- Joins a robot's forearm to its swinging tool head and houses the head's drive.
- Datum: where the three wrist axes meet; x forward along the roll axis, y along the swing axis; mm.
- Rear, x = -295: roll drive with a 40 spigot, eight M4 on a 52 circle and a 4 mm pin 26 above the axis. Wires come through its middle.
- Head: 62 wide, swings ±120°, and comes back as far as x = -60.
- Head supports on the y axis: a 56 bearing carrier whose 1 mm flange seats at y = 38, a 70 gear case on that flange at y = 39, and a 39 cap seated at y = -39. Coaxial within 0.02.
- Motor: 42 square, 94 long, lies across at x = -112.5, on a slide seated at y = 40.
- Side covers meet it at y = ±47.
- Fork root: a 62 sealing cap, pressed in from x = -73.5 to -66.5, closes the way to the rear screws.
- Load: 10 kg at x = 180, doubled for acceleration, and 50 N m of twist.
- 1,000 a year.

This piece is a hollow arm that ends in a fork. I sand-cast it in A356 round one core, which forms the wire passage, the motor's room and the fork in one pour. It weighs on every joint behind it, so light alloy is worth having.

Loads are small. At x = -220, about 80 N m on a hollow section some 120 x 100 mm gives about 1 MPa, so casting sets the walls.

The fork is 66 mm wide, 2 mm clear of the head on each side, and its root is at x = -66, 6 mm behind the head's furthest corner. The cheeks are 14 mm thick, enough for the stepped seats.

Coaxial seats matter most. The 39 mm bore in the far cheek is cut through the larger bores in the near one, from the same side, so one set-up holds the 0.02 mm.

The rear wall is 12 mm thick. Its screws go in from inside the fork, so none show.

The part in CadQuery (millimetres):

```python
"""Wrist body."""

import math
import cadquery as cq


def ring(d, count, start=0):
    """Evenly spaced places on a pitch circle."""
    return [polar(d / 2, start + 360 * k / count) for k in range(count)]


def polar(r, angle):
    return (r * math.cos(math.radians(angle)), r * math.sin(math.radians(angle)))


def tap_drill(d, pitch):
    return round(d - pitch, 1)


FOREARM = 660
DRAFT = 1.5
LEAD_IN = 0.5
PIN_PRESS = 0.02
NOTCH = 1.2
DRILL_POINT = 140
PITCH = {3: 0.5, 4: 0.7, 5: 0.8, 6: 1, 8: 1.25, 10: 1.5, 12: 1.75, 16: 2}
CLEAR = {3: 3.4, 4: 4.5, 5: 5.5, 6: 6.6, 8: 9, 10: 11, 12: 14, 16: 18}
ARM_MOUTH = 364
A4_OUTPUT_HOLES = ring(52, 8, 22.5)
A4_SPIGOT = 40
HOLDER_HOLE = 10
WRIST_REAR = ARM_MOUTH + 1 - FOREARM
WRIST_ROWS = [(WRIST_REAR - 5, -52, 52, 52, 2), (-265, -52, 52, 54, 2.2), (-220, -50, 50, 60, 3), (-170, -47, 47, 63, 4), (-80, -45, 45, 63, 4.5), (0, -43, 43, 63, 4.5)]
WRIST_ROOM = [(WRIST_REAR + 14, -42, 42, 42, 2), (-262, -44, 41, 47, 2.2), (-220, -43, 39, 50, 2.8), (-180, -40, 40, 35, 4), (-150, -40, 40, 34, 4.5), (-73, -38, 38, 34, 4.5)]
FORK = 33
FORK_ROOT = -66
CHEEK = 47
COVER_REAR = -172
SLIDE_SEAT, CARRIER_SEAT, CARRIER_D, CAP_SEAT, CAP_PILOT, CAP_HOLES, A5_ZERO = 40, 38, 56, -39, 39, ring(45, 4, 45), (33, 0)
A5_CASE = 70
A5_CASE_HOLES = ring(62, 12, 15)
BELT_SCREWS = [(x, s * 35) for x in (-29, -72, -114, -156) for s in (-1, 1)] + [(-165, 0)]
WIRE_SCREWS = [(x, s * z) for x, z in ((2, 32), (-77, 33), (-156, 34)) for s in (-1, 1)]
SLIDE_LOCKS = [(-80, 0), (-147, 0)]
TENSION_PIN = (-50, 0)
WRIST_HOLDER, WRIST_TIE, WRIST_EARTH, A4_PIN = (-143, 14), (-40, 20), (-68, -18), (0, 26)
WRIST_SEAT = WRIST_REAR + 12


def at_x(x):
    """A workplane across x; its normal is +X."""
    return cq.Workplane("YZ", origin=(x, 0, 0))


def at_y(y):
    """A workplane across y, drawn in x and z; its normal is -Y."""
    return cq.Workplane("XZ", origin=(0, y, 0))


def turned(places, way, profile):
    """Revolves a half section (radius, depth) at each place; way is 1 along the normal and -1 against it."""
    tool = (
        cq.Workplane("XZ")
        .polyline([(r, way * depth) for r, depth in profile])
        .close()
        .revolve(360, (0, 0, 0), (0, 1, 0))
        .val()
    )
    return places.eachpoint(lambda loc: tool.moved(loc), True)


def fit(places, depth, d):
    """A bore with a lead-in at its mouth."""
    r = d / 2
    return turned(places, 1, [(0, 0), (r + LEAD_IN, 0), (r, LEAD_IN), (r, depth), (0, depth)])


def stepped(places, depth, d, drill, under):
    """A finished hole with the rest of its drilled hole under it."""
    r, core, deep = d / 2, drill / 2, abs(depth)
    tip = core / math.tan(math.radians(DRILL_POINT / 2))
    profile = [(0, 0), (r, 0), (r, deep), (core, deep), (core, deep + under), (0, deep + under + tip)]
    return turned(places, math.copysign(1, depth), profile)


def tapped(places, depth, d):
    return stepped(places, depth, d, tap_drill(d, PITCH[d]), 2 * PITCH[d])


def reamed(places, depth, d):
    return stepped(places, depth, d, round(d - 0.2, 1), 1)


def section(x, z0, z1, half, n):
    """An arm's outline across x; n is 2 for an ellipse, 5 for nearly square. It leans in from y = 0 by the draft."""
    middle, high, lean, edges = (z0 + z1) / 2, (z1 - z0) / 2, half * math.tan(math.radians(DRAFT)), []
    turns = [k * math.pi / 400 for k in range(401)]
    rise = [math.sin(t) ** (2 / n) if 0 < k < 400 else 0 for k, t in enumerate(turns)]
    for wide in (half, -half):
        fine = [cq.Vector(x, wide * r, middle + (high - lean * r) * math.copysign(abs(math.cos(t)) ** (2 / n), math.cos(t))) for t, r in zip(turns, rise)]
        run = [0]
        for a, b in zip(fine, fine[1:]):
            run.append(run[-1] + (b - a).Length)
        points = [fine[0]]
        for k in range(1, 16):
            s = run[-1] * k / 16
            i = sum(length <= s for length in run) - 1
            points.append(fine[i] + (fine[i + 1] - fine[i]) * ((s - run[i]) / (run[i + 1] - run[i])))
        points.append(fine[-1])
        ways = [cq.Vector(0, s * wide, -lean).normalized() * (run[-1] / 16) for s in (1, -1)]
        edges.append(cq.Edge.makeSpline(points, tangents=ways, parameters=list(range(17)), scale=False))
    return cq.Wire.assembleEdges(edges)


def flowing(rows, count=20):
    """A smooth solid along x through the rows, lofted at even steps so that it never bulges."""
    rates = [[(v - u) / (b[0] - a[0]) for u, v in zip(a, b)] for a, b in zip(rows, rows[1:])]
    slopes = [rates[0], *([2 * p * q / (p + q) if p * q > 0 else 0 for p, q in zip(a, b)] for a, b in zip(rates, rates[1:])), rates[-1]]
    sections = []
    for i in range(count):
        x = rows[0][0] + (rows[-1][0] - rows[0][0]) * i / (count - 1)
        k = min(sum(r[0] <= x for r in rows), len(rows) - 1) - 1
        h = rows[k + 1][0] - rows[k][0]
        t = (x - rows[k][0]) / h
        sections.append(section(*((1 + 2 * t) * (1 - t) ** 2 * a + t * (1 - t) ** 2 * h * p + t * t * (3 - 2 * t) * b + t * t * (t - 1) * h * q
                                  for a, b, p, q in zip(rows[k], rows[k + 1], slopes[k], slopes[k + 1]))))
    return cq.Workplane(obj=cq.Solid.makeLoft(sections))


def wrist_skin():
    upper = (
        cq.Face.makeFromWires(section(*WRIST_ROWS[-1]))
        .intersect(cq.Solid.makeBox(200, 200, 100, cq.Vector(-100, -100, 0)))
        .Faces()[0]
    )
    nose = cq.Solid.revolve(upper, 180, cq.Vector(0, 0, 0), cq.Vector(0, 1, 0))
    return flowing(WRIST_ROWS).union(cq.Workplane(obj=nose))


def wrist_core():
    # motor window
    motor_window = (
        cq.Workplane("ZX", origin=(-113, 5, 2.75))
        .placeSketch(cq.Sketch().rect(53.5, 54).vertices().fillet(4))
        .extrude(75, taper=DRAFT)
    )
    # wiring window
    wiring_window = (
        cq.Workplane("XZ", origin=(-110.5, -5, 0))
        .placeSketch(cq.Sketch().rect(73, 50).vertices().fillet(4))
        .extrude(75, taper=DRAFT)
    )
    return (
        flowing(WRIST_ROOM)
        .union(motor_window)
        .union(wiring_window)
        .union(at_x(WRIST_REAR - 30).circle(34 / 2).extrude(-270 - (WRIST_REAR - 30)))
        .union(at_x(-85).circle(54 / 2).extrude(25))
        .union(cq.Workplane("XY", origin=((FORK_ROOT + 72) / 2, 0, 0)).box(72 - FORK_ROOT, 2 * FORK, 144))
    )


wrist = wrist_skin().cut(wrist_core())

# rear face
wrist = wrist.cut(at_x(WRIST_REAR).rect(110, 110).extrude(-10))

# A4 pilot, screw seat, holes and pin hole
wrist = (
    wrist.cut(fit(at_x(WRIST_REAR), 15, A4_SPIGOT))
    .cut(at_x(WRIST_SEAT).circle(61 / 2).extrude(4))
    .cut(at_x(WRIST_REAR).pushPoints(A4_OUTPUT_HOLES).circle(CLEAR[4] / 2).extrude(13))
    .cut(reamed(at_x(WRIST_REAR).pushPoints([A4_PIN]), 6, 4 - PIN_PRESS))
)

# belt side and wiring side
side_length = 54 - (COVER_REAR - 0.5)
for y in (CHEEK + 17, -CHEEK):
    side = (
        at_y(y)
        .center(54 - side_length / 2, 0)
        .rect(side_length, 112)
        .extrude(17)
        .edges("|Y")
        .fillet(11)
    )
    wrist = wrist.cut(side)

# belt pocket
belt_pocket = at_y(CHEEK).center(-86.5, 0).rect(143, 58).extrude(CHEEK - SLIDE_SEAT).edges("|Y").fillet(8)
wrist = wrist.cut(belt_pocket)

# A5 seat, carrier pilot and cap pilot
wrist = (
    wrist.cut(fit(at_y(CHEEK), CHEEK - CARRIER_SEAT, A5_CASE))
    .cut(fit(at_y(CARRIER_SEAT), CARRIER_SEAT - FORK + 3, CARRIER_D))
    .cut(fit(at_y(-FORK + 1), -FORK + 1 - (CAP_SEAT - 1), CAP_PILOT))
)

# holes of the belt side
wrist = (
    wrist.cut(tapped(at_y(CARRIER_SEAT).pushPoints(A5_CASE_HOLES), CARRIER_SEAT - FORK + 2, 3))
    .cut(tapped(at_y(SLIDE_SEAT).pushPoints(SLIDE_LOCKS), SLIDE_SEAT - FORK + 2, 3))
    .cut(reamed(at_y(SLIDE_SEAT).pushPoints([TENSION_PIN]), SLIDE_SEAT - FORK + 2, 6 - PIN_PRESS))
    .cut(tapped(at_y(CHEEK).pushPoints(BELT_SCREWS[2:]), 9.5, 4))
    .cut(tapped(at_y(CHEEK).pushPoints(BELT_SCREWS[:2]), CHEEK - FORK + 2, 4))
)

# wiring pocket
wiring_pocket = (
    at_y(CAP_SEAT)
    .moveTo(0, -26)
    .threePointArc((26, 0), (0, 26))
    .lineTo(-156, 26)
    .tangentArcPoint((-164, 18), relative=False)
    .lineTo(-164, -18)
    .tangentArcPoint((-156, -26), relative=False)
    .close()
    .extrude(CHEEK + CAP_SEAT)
)
wrist = wrist.cut(wiring_pocket)

# holes of the wiring side
cap_threads = CAP_HOLES + [WRIST_TIE, WRIST_EARTH, (WRIST_HOLDER[0] - HOLDER_HOLE, WRIST_HOLDER[1])]
wrist = (
    wrist.cut(tapped(at_y(CAP_SEAT).pushPoints(cap_threads), CAP_SEAT + FORK - 2, 3))
    .cut(tapped(at_y(-CHEEK).pushPoints(WIRE_SCREWS), -9.5, 4))
    # a gauge pin passes through the side cover and this hole into the head when the head points straight ahead
    .cut(reamed(at_y(-CHEEK).pushPoints([A5_ZERO]), -CHEEK + FORK - 2, 4))
)

# end cover seat
wrist = wrist.cut(at_x(FORK_ROOT + 2).circle(62 / 2).extrude(-9.5))

# holder flats, top groove and label flat
holder_flats = cq.Workplane("XY", origin=(0, 0, 44)).pushPoints([(-217, -28), (-217, 28)]).circle(38 / 2).extrude(9)
top_groove = cq.Workplane("XY", origin=(-182, -27, 44)).slot2D(47, 7).extrude(6)
label_flat = cq.Workplane("XY", origin=(-254, 0, 50)).rect(28, 28).extrude(3).edges("|Z").fillet(3.5)
wrist = wrist.cut(holder_flats).cut(top_groove).cut(label_flat)

# A4 zero notch
notch_depth = NOTCH + 0.5
notch = (
    cq.Workplane("XY", origin=(WRIST_REAR + 4, 0, WRIST_ROWS[0][2] + 0.5))
    .slot2D(12 + 2 * (notch_depth + 0.05), 2 * (notch_depth + 0.05))
    .workplane(offset=-notch_depth)
    .slot2D(12 + 0.1, 0.1)
    .loft(ruled=True)
)
wrist = wrist.cut(notch)

result = wrist
```
